- Job: the turning outside of a conveyor drum motor. It carries the belt, joins the two end covers and holds the oil.
- Datum: one end face, z = 0. The cover flanges, 137 mm across, bear on both end faces, 488 mm apart. Both ends are alike.
- Each cover enters with a press spigot of 132.1 mm (js8) to z = 20.5, then 130.92 mm to z = 40. Two O-rings of 2.5 mm cord lie there at z = 26 and 32, in grooves with a 127 mm floor.
- Standing parts inside reach 126.6 mm diameter.
- Belt: 400 mm wide, wandering 15 mm each way, to be centred by the pulley. Pulley diameter 120 to 155 mm.
- Loads: 5,700 N across the drum; 104 Nm enters at one cover, either way; that cover is also bonded into its press seat with retaining compound.
- Daily hosing outside, warm oil inside.
- 3,000 a year.

Daily hosing points to stainless 304, polished. A tube, bored and turned, gives both ends their fits.

The outside is 138 mm over the middle third and falls to 137 mm toward the ends; this crown centres the belt. The last 5 mm ease to 136 mm.

Inside are three steps. The 132 mm press seat is 21.5 mm deep and grips the cover by 0.1 mm nominally. With js8 on the spigot and JS8 on the seat, as little as 0.037 mm can be left, so retaining compound backs the grip where the 104 Nm enters. Behind it a 131 mm bore squeezes the O-rings: 2.0 mm of room for 2.5 mm cord, or 20%. The rings measure 132 mm over the cord, so they pass the press seat unsqueezed and close up on the 2 mm cone behind it. The rest is 130 mm, 1.7 mm clear of the standing parts.

The middle wall is 4 mm. As a beam between its ends it sees 2,850 N x 144 mm = 410 Nm under the belt; over 54,800 mm³ that is 7.5 MPa.

The model, in FreeCAD:

```python
"""Shell."""

import FreeCAD as App
import Part
from FreeCAD import Vector

EDGE = 0.3  # broken edges
ROLLER_L, CROWN_D, END_D, SHELL_BORE = 500, 138, 137, 130
FLANGE_T, EASE_L, EASE_D = 6, 5, 136
SHELL_L = ROLLER_L - 2 * FLANGE_T
SEAT_D = 132
SEAT_L = 21.5
LEAD_L = 2
O_SEAT_D, O_SEAT_L = 131, 42  # the O-rings seal in a smaller bore behind, which the press fit never crosses
SHELL_OUTSIDE = [(EASE_D, 0), (END_D, EASE_L), (CROWN_D, SHELL_L / 3)]
SHELL_INSIDE = [(SEAT_D + 2 * EDGE, 0), (SEAT_D, 1), (SEAT_D, SEAT_L), (O_SEAT_D, SEAT_L + LEAD_L), (O_SEAT_D, O_SEAT_L),
                (SHELL_BORE, O_SEAT_L + LEAD_L)]


def section(points):
    """Half a section, from (diameter, z) corners, to be revolved about z."""
    places = [Vector(d / 2, 0, z) for d, z in points]
    return Part.Face(Part.makePolygon(places + places[:1]))


half = [*reversed(SHELL_INSIDE), *SHELL_OUTSIDE]
profile = section(half + [(d, SHELL_L - z) for d, z in reversed(half)])
shell = profile.revolve(Vector(0, 0, 0), Vector(0, 0, 1), 360)

result = shell
Part.show(result)
```
